- Long upright side of the welded tub that forms a patrol robot's chassis; one stands on each side, 400 a year.
- Datum: middle of the bottom edge, on the outer face. Positions are (along, up) in mm.
- Floor, 596 long, end bulkheads with outer faces at ±290 and a 3 mm fuse panel are welded to the inner face.
- A 25 mm suspension shaft passes through at (±120, 38).
- Damper bosses with 16 mm spigots are welded in at (±212, 230). Each takes up to 2.3 kN upward, 47 mm outside the face.
- The deck rests at 273 up, held by M6 screws 31 mm outboard at ±75 and ±222 along.
- Sockets screw in: M25 × 1.5 at (±160, 160), M12 × 1 at (0, 235).
- M5 screws for skin brackets at (±70, 114 and 137); M6 for bumper and towing at (±272, 34 and 90).
- Outdoors, with road spray.

The wall has to join easily by welding, take threads and carry a damper force that bends it: 2.3 kN × 47 mm = 108 N m at each boss. I use 6 mm S235, cut by laser and folded once.

The fold makes a flange 45 mm wide at the top. It turns outward, so the deck gets its seat and the tub stays clear inside. It also stiffens the wall just above the damper bosses, where the bending enters. The inside radius is 8 mm.

Six millimetres gives the M6 screws six turns and the M25 sockets four, so no nuts are needed behind a sealed wall. Shaft and boss holes are 0.3 mm over size, to let the welder set them in line.

All the holes lie symmetrically about the middle. The same piece turned end for end is therefore the opposite wall, and one program cuts both.

The part in CadQuery (millimetres):

```python
"""Side wall. The left wall; turned round, it is the right one.

The origin is on the ground under the robot's middle; the datum, the middle of the bottom edge on the outer face, lies at (-155, 0, 70). Along is Y and up is Z.
"""

import cadquery as cq

SIDES = (-1, 1)


def grid(x, y):
    return [(sx * x, sy * y) for sy in SIDES for sx in SIDES]


SHELL_WALL = 4
LOWER_TOP = 352
PIVOT_Y = 120
PIVOT_Z = 108
ARM_LUG = (92, 32)
DAMPER_L = 160
DAMPER_Y, DAMPER_Z = PIVOT_Y + ARM_LUG[0], PIVOT_Z + ARM_LUG[1] + DAMPER_L
TUB_T, TUB_BEND, TUB_HALF, TUB_FLANGE, TUB_L, TUB_BOTTOM = 6, 8, 155, 200, 596, 70
DECK_T = 5
DECK_TOP = LOWER_TOP - SHELL_WALL
TUB_TOP = DECK_TOP - DECK_T
SHAFT_D = 25
BOSS_PILOT = 16
HIGH_PORT = 305
CONNECTORS = {"Sensor": (12, 8, 33, 0), "Depth": (16, 12, 19, 26), "Wheel": (25, 17, 25, 30), "Head": (16, 12, 45, 0), "Service": (16, 12, 14, 0)}
WHEEL_PORTS = [(s * 160, 230) for s in SIDES]
DECK_SCREWS = grid(186, 75) + grid(186, 222)
STAY_Y = 70
STAY_Z = 160
STAY_HOLE = 21
STAY_SCREWS = (45, 68)
HORN_SCREWS = [(-272, 104), (-272, 160)]

face = cq.Plane(origin=(-TUB_HALF, 0, 0), xDir=(0, -1, 0), normal=(-1, 0, 0))  # y is the height
bend_x, bend_z = -TUB_HALF - TUB_BEND, TUB_TOP - TUB_T - TUB_BEND

# The bent sheet
wall = (
    cq.Workplane("XZ")
    .moveTo(-TUB_FLANGE, TUB_TOP - TUB_T)
    .lineTo(bend_x, TUB_TOP - TUB_T)
    .tangentArcPoint((-TUB_HALF, bend_z), relative=False)
    .lineTo(-TUB_HALF, TUB_BOTTOM)
    .lineTo(-TUB_HALF + TUB_T, TUB_BOTTOM)
    .lineTo(-TUB_HALF + TUB_T, bend_z)
    .tangentArcPoint((bend_x, TUB_TOP), relative=False)
    .lineTo(-TUB_FLANGE, TUB_TOP)
    .close()
    .extrude(TUB_L / 2, both=True)
)

# Holes in the wall; threads are at their major diameter
wall = (
    wall.copyWorkplane(cq.Workplane(face))
    .pushPoints([(s * PIVOT_Y, PIVOT_Z) for s in SIDES])
    .hole(SHAFT_D + 0.3)
    .pushPoints([(s * DAMPER_Y, DAMPER_Z) for s in SIDES])
    .hole(BOSS_PILOT + 0.3)
    .pushPoints(WHEEL_PORTS)
    .hole(CONNECTORS["Wheel"][0])
    .pushPoints([(0, HIGH_PORT)])
    .hole(CONNECTORS["Sensor"][0])
    .pushPoints([(s * STAY_Y, STAY_Z - STAY_HOLE + z) for s in SIDES for z in STAY_SCREWS])
    .hole(5)
    .pushPoints([(s * y, z) for y, z in HORN_SCREWS for s in SIDES])
    .hole(6)
)

# Deck screws in the flange
wall = (
    wall.copyWorkplane(cq.Workplane("XY", origin=(0, 0, TUB_TOP)))
    .pushPoints([(x, y) for x, y in DECK_SCREWS if x < 0])
    .hole(6, TUB_T)
)

result = wall
```
